- Sits in the outer end of a socket tube. It stops the sliding bar that is pushed in from the other end, and gives the deck's screw something solid to pull on.
- Datum: where the bar's end stands when it is home; y outward.
- Tube bore: 15.5 mm wide, 25.15 mm high, corners of 0.5 mm radius. The tube ends at y = 43.5.
- An M6 screw comes down through the deck and the tube's upper wall at y = 12. Tightening it must not dent the tube.
- The tube has a 4 mm cross hole at y = 26, 0.075 mm above the bore's middle.
- A lock pin with a tapered nose then enters bar and tube. It can draw the bar by about half a millimetre.
- 800 a year, wet and salty.

Everything here depends on the block lying against the tube's upper wall. Otherwise the deck's screw would pull the thin wall down into a gap. The block is 25 mm high in a 25.15 mm bore, and its cross hole is at mid-height. A 4 mm spring pin through the raised holes in the tube therefore lifts it to the top.

It is sawn from 6061 bar, 15 mm wide and 30 mm high, and milled to 25 mm height, +0/-0.05 mm, with 1 mm corners that clear the bore's 0.5 mm ones. Extruded 25 mm bar can be some 0.3 mm over or under its size: it would jam in the bore or leave a gap under the upper wall. It is 43 mm long: flush with the tube's outer end and 0.5 mm short of the bar's place. The bar can thus go slightly too far but never jams early, and the pin's taper draws the holes in line.

The M6 thread runs right through, 11.5 mm from the inner end. The pin's hole crosses 14 mm further out, so the two don't meet.

CAD program (build123d, mm):

```python
"""Socket plug. Pinned against the tube's upper wall, so that the deck's screw clamps solid metal. It stops the slide bar just past its place, and the lock pin's nose draws the holes in line.
y is 0 on the plug's inner end, 0.5 mm outward of the bar's place, and z is 0 at its mid-height. The y constants below count from the carrier's middle."""

from build123d import *

TRACK_Y = 412
FRAME_V = 60
DECK_SCREW_Y = 320
BAR_H = 25
SLIDE_W = 15
SLIDE_Y1 = 308
BORE_R = 0.5
SOCKET_Y1 = TRACK_Y - FRAME_V - 0.5
PLUG_Y0 = SLIDE_Y1 + 0.5  # room past the slide bar's end
PLUG_PIN_Y = 334
PLUG_PIN_D = 4


def bores(d, depth, mouths, way):
    """Holes of diameter d from each mouth along that way."""
    return [Solid.make_cylinder(d / 2, depth, Plane(mouth, z_dir=way)) for mouth in mouths]


with BuildPart() as plug:
    with BuildSketch(Plane.XZ):
        RectangleRounded(SLIDE_W, BAR_H, 2 * BORE_R)
    extrude(amount=PLUG_Y0 - SOCKET_Y1)
    with Locations((0, DECK_SCREW_Y - PLUG_Y0)):
        Hole(6 / 2)
    add(bores(PLUG_PIN_D, SLIDE_W, [(-SLIDE_W / 2, PLUG_PIN_Y - PLUG_Y0, 0)], (1, 0, 0)), mode=Mode.SUBTRACT)

result = plug.part
```
